When someone pulls the battery plug of a small robot, the pull must stop before it reaches the solder joints. The lead's two silicone-covered wires, each 2.7 mm thick, lie side by side in a nylon seat, in a groove 6 mm wide and 2.2 mm deep. This part closes the groove from above with two 2.2 × 9.5 mm tapping screws, 11 mm apart across the lead, whose heads are 4.2 mm wide; 50 are needed a year.

The wires stand 0.5 mm proud of their groove, so a flat bar screwed down to the seat squeezes them by a fifth. The seat stops the bar, so the squeeze doesn't depend on how hard the screws are turned, and the underside needs no groove of its own.

I make the bar 5.6 mm wide with round ends about the screws, which gives the 4.2 mm heads a full seat. At 3 mm thick it leaves 6.5 mm of each screw to bite in the nylon below. The holes are 2.5 mm, so the threads pass freely and pull the bar down. The outline has a 0.4 mm chamfer above and below, because a sharp edge would cut into the silicone.

It is printed in PA12 nylon powder, lying flat. A piece this small fits into any build, and it insulates.

The part in build123d (millimetres):

```python
"""Lead clamp. Screwed down on the nylon seat, it squeezes both wires of the battery's lead in their groove"""

from build123d import *

CLAMP_PITCH = 11
CLAMP_W = 5.6
CLAMP_T = 3
CLAMP_HOLE = 2.5
TRAY_LEAD_IN = 0.4
CLAMP_SCREWS = [(0, -CLAMP_PITCH / 2), (0, CLAMP_PITCH / 2)]

with BuildPart() as bar:
    with BuildSketch():
        SlotCenterToCenter(CLAMP_PITCH, CLAMP_W, rotation=90)
    extrude(amount=CLAMP_T)
    chamfer(bar.edges().filter_by(Plane.XY), TRAY_LEAD_IN)
    with Locations(*CLAMP_SCREWS):
        Hole(CLAMP_HOLE / 2)

result = bar.part
```
